- Lower skin of a lifting drone's box-shaped body. Datum: body centre, x right as seen from ahead, y rearward, mm.
- Clamps six arms, each by six M5 in two rows 26 apart. Middle pairs: (±260, −450), (±155, 0), (±183, 466); pitch 70, 90, 90; arms head 60° forward, straight out, 52° rearward.
- A side arm lifts 540 N, 870 outboard of its middle pair.
- M5 pillars and landing gear: 65 × 40 rectangles round (±65, ±437).
- Edge walls: 4 mm pegs, 1.5 high, 7.5 inside the rim, nearest (±100, −500), (±135, −505), (±218, −535), (±300, −408), (±140, −302), (±100, −298), (±110, −100), (±153, 85), (±175, 275), (±205, 315), (±298, 490), (±15, 503), (±170, 522).
- Serviced from below: busbars, 256 × 172 round (0, 190); arm sockets with mouths at (±216, −374), (±47, 0), (±116, 381).
- Radio, 4 W, cooled by this part: M3, 30.5 square, (−50, −112).
- M8 antennas: (−45, −155), (0, 372), (50, −105).
- Rain. Thirty yearly.

The plate is one skin of a box, so it has to stay flat and stiff in its own plane while a good deal is taken out through it. I laser-cut it from 3 mm 6061-T6 and end-mill its blind pockets, with no bends. Aluminium also carries the radio's 4 W away.

The busbar window is 260 × 196 mm, which leaves 2 mm at each side of the bars and 12 mm at each end. The strips beside it are still about 29 mm wide. Five smaller openings lie under the arm sockets, so the rest of the skin stays whole.

Covers need threads that 3 mm can't give well. Twenty 4.2 mm holes take M3 clinch nuts, and eight 4.5 mm holes pass screws for the large cover.

The wall pegs sit in blind pockets 4.5 mm wide and 1.8 mm deep. The end mill leaves a flat floor of 1.2 mm; an ordinary drill's point reaches 1.35 mm further and would break through. They have 0.25 mm of play all round, and rain can't come in through them. Three 4 mm drains on the centre line let out what gets in elsewhere.

CAD program (CadQuery, mm):

```python
"""Bottom plate. Its outer, lower face is at z = 0; the wall pegs' pockets are in its inner, upper face."""

import math
import cadquery as cq

SPAN = 2050
SKIN_T = 3
ARMS = [(-120, -120, "front"), (180, 180, "side"), (120, 128, "rear"), (60, 52, "rear"), (0, 0, "side"), (-60, -60, "front")]  # bearing of the motors, heading of the arm
BOLT_GAUGE = 26                         # between an arm's two rows of bolts
BOLT_ROWS = {"front": (505, 70), "side": (870, 90), "rear": (535, 90)}  # middle row from the motor axis, pitch
CLINCH = {3: (4.2, 0.9, 6.3, 1.5), 6: (8.7, 0.9, 11, 4)}  # clinch nuts: shank and body, each across and high
CLEAR = {3: 3.4, 4: 4.5, 5: 5.5, 6: 6.6, 8: 8.5}
BODY = [(0, -430, 560), (285, -573, 28), (333, -535, 25), (362, -432, 15), (258, -378, 40), (238, -348, 40), (170, -298, 100),
        (70, -291, 35), (70, -168, 15), (115, -130, 20), (117, -24, 55), (255, -24, 5), (255, 24, 5), (160, 24, 45),
        (158, 245, 200), (314, 445, 60), (291, 563, 15), (254, 596, 8), (205, 535, 80), (0, 497, 800)]
DRAINS, DRAIN_D = [(0, y) for y in (-390, -110, 400)], 4
BELLY_WINDOW = (260, 196)
BUS_Y = 190
NUT_PITCH = 50
BELLY_NUTS = (274, 110)
HATCH_NUT = 6
OPENINGS = {  # in the bottom plate, under the arms' sockets: the corners on the right, and where the hatch's nuts stand
    "front": ([(164, -404, 8), (233, -364, 4), (223, -353, 10), (178, -322, 20), (115, -322, 8), (115, -385, 8)], [(192, -395), (160, -316), (109, -335), (125, -395)]),
    "middle": ([(72, -78, 6), (72, -34, 6), (47, -34, 15), (47, 22, 6)], [(78, -68), (36, 28)]),
    "rear": ([(134, 322, 8), (134, 367, 8), (99, 394, 8), (45, 394, 8), (45, 322, 8)], [(140, 345), (85, 400), (39, 375), (70, 316)])}
PEG_D = 4
PEG_PLAY = 0.5
PEG_SINK = 1.8
PEG_INSET = 7.5
WALLS = {  # where each wall's two pegs stand
    "nose": [(-100, -500), (100, -500)],
    "front": [(135, -505), (218, -535)],
    "ear": [(300, -408), (140, -302)],
    "waist": [(100, -298), (110, -100)],
    "flank": [(153, 85), (175, 275)],
    "shoulder": [(205, 315), (298, 490)],
    "tail": [(15, 503), (170, 522)]}
GEAR_Y = 437
STRUT_X = 65
FLANGE_HOLES = (65, 40)
RADIO_AT = (-50, -112)
RADIO_HOLES = (30.5, 30.5)
LINK_ANTENNA_AT = [(-45, -155), (0, 372)]
STOP_ANTENNA_AT = (50, -105)
ANTENNA_STUD = (8, 10)


def whole(half):
    """A right half of an outline, with its mirror image."""
    return half + [(-p[0], *p[1:]) for p in half[::-1] if p[0]]


def corner(before, at, after, radius):
    """Start, middle and end of the arc that rounds a corner."""
    a, b = (before - at).normalized(), (after - at).normalized()
    half = a.getAngle(b) / 2
    reach = radius / math.tan(half)
    return at + a * reach, at + (a + b).normalized() * (radius / math.sin(half) - radius), at + b * reach


def outline(corners):
    """A closed wire through corners (x, y) or (x, y, radius)."""
    points = [cq.Vector(c[0], c[1]) for c in corners]
    arcs = [corner(points[k - 1], p, points[(k + 1) % len(points)], c[2]) if len(c) > 2 and c[2] else (p,) for k, (p, c) in enumerate(zip(points, corners))]
    last = arcs[-1][-1]
    path = cq.Workplane("XY").moveTo(last.x, last.y)
    for arc in arcs:
        if (arc[0] - last).Length > 1e-6:
            path = path.lineTo(arc[0].x, arc[0].y)
        if len(arc) > 1:
            path = path.threePointArc(arc[1], arc[2])
        last = arc[-1]
    return path.close()


def inset(corners, by):
    """The corners of an anticlockwise outline, moved in by a distance."""
    points, moved = [cq.Vector(c[0], c[1]) for c in corners], []
    for k, p in enumerate(points):
        a, b = (p - points[k - 1]).normalized(), (points[(k + 1) % len(points)] - p).normalized()
        q = p + cq.Vector(-a.y - b.y, a.x + b.x) * (by / (1 + a.dot(b)))
        moved.append((q.x, q.y, max(corners[k][2] - math.copysign(by, a.cross(b).z) * math.copysign(1, by), 0)))
    return moved


def polar(radius, angle):
    return radius * math.cos(math.radians(angle)), radius * math.sin(math.radians(angle))


def grid(size, at=(0, 0)):
    return [(at[0] + i * size[0] / 2, at[1] + j * size[1] / 2) for i in (-1, 1) for j in (-1, 1)]


def spot(place, x, y):
    return (place * cq.Location((x, y, 0))).toTuple()[0][:2]


def bolt_spots(kind):
    """Six bolts at one end of an arm, from the motor axis."""
    middle, pitch = BOLT_ROWS[kind]
    return [(-middle + k * pitch, side * BOLT_GAUGE / 2) for k in (1, 0, -1) for side in (-1, 1)]


PODS = [cq.Location((*polar(SPAN / 2, bearing), 0), (0, 0, heading)) for bearing, heading, _ in ARMS]
KINDS = [kind for _, _, kind in ARMS]
ROOT_BOLTS = [spot(pod, *p) for pod, kind in zip(PODS, KINDS) for p in bolt_spots(kind)]
GEAR_SPOTS = [(i * STRUT_X, j * GEAR_Y) for j in (-1, 1) for i in (1, -1)]
SPACERS = [p for at in GEAR_SPOTS for p in grid(FLANGE_HOLES, at)]
BELLY_BARS = grid(BELLY_NUTS, (0, BUS_Y))
HATCH_SCREWS = [(x, y + k * NUT_PITCH / 2) for x, y in BELLY_BARS for k in (-1, 1)]
ANTENNAS = LINK_ANTENNA_AT + [STOP_ANTENNA_AT]


def nearest(edges, x, y):
    """The nearest point on a chain of lines and arcs."""
    p, vertex = cq.Vector(x, y), cq.Vertex.makeVertex(x, y, 0)
    edge = min(edges, key=lambda e: e.distance(vertex))
    if edge.geomType() == "CIRCLE":
        center = edge.arcCenter()
        return center + (p - center).normalized() * edge.radius()
    start = edge.startPoint()
    along = edge.endPoint() - start
    return start + along * min(max((p - start).dot(along) / along.dot(along), 0), 1)


def onto_line(corners, by, spots):
    """The nearest points on a line that runs so far inside an outline."""
    edges = outline(inset(corners, by)).val().Edges()
    return [(round(p.x, 1), round(p.y, 1)) for p in (nearest(edges, x, y) for x, y in spots)]


def opening(name):
    """Its corners and its nuts. The middle opening lies across the centre line; each of the others has its like on the left."""
    corners, nuts = (whole(half) if name == "middle" else half for half in OPENINGS[name])
    return corners, onto_line(corners, -HATCH_NUT, nuts)


HATCH_NUTS = opening("middle")[1] + whole(opening("front")[1] + opening("rear")[1])


def all_pegs():
    spots = [p for wall in WALLS.values() for p in onto_line(whole(BODY), PEG_INSET, wall)]
    return sorted({(side * x, y) for x, y in spots for side in (-1, 1)})


plate = outline(whole(BODY)).extrude(SKIN_T)
plate = plate.cut(outline(opening("middle")[0]).extrude(SKIN_T))
for name in ("front", "rear"):
    for hand in (1, -1):
        plate = plate.cut(outline([(hand * x, y, r) for x, y, r in opening(name)[0]]).extrude(SKIN_T))
plate = plate.cut(cq.Workplane("XY", origin=(0, BUS_Y, 0)).rect(*BELLY_WINDOW).extrude(SKIN_T).edges("|Z").fillet(8))

plate = (
    plate.faces(">Z").workplane(origin=(0, 0, 0))
    .pushPoints(ROOT_BOLTS + SPACERS).hole(CLEAR[5])
    .pushPoints(HATCH_SCREWS).hole(CLEAR[4])
    .pushPoints(HATCH_NUTS).hole(CLINCH[3][0])
    .pushPoints(grid(RADIO_HOLES, RADIO_AT)).hole(CLEAR[3])
    .pushPoints(ANTENNAS).hole(CLEAR[ANTENNA_STUD[0]])
    .pushPoints(DRAINS).hole(DRAIN_D)
    .pushPoints(all_pegs()).hole(PEG_D + PEG_PLAY, PEG_SINK)
)

result = plate
```
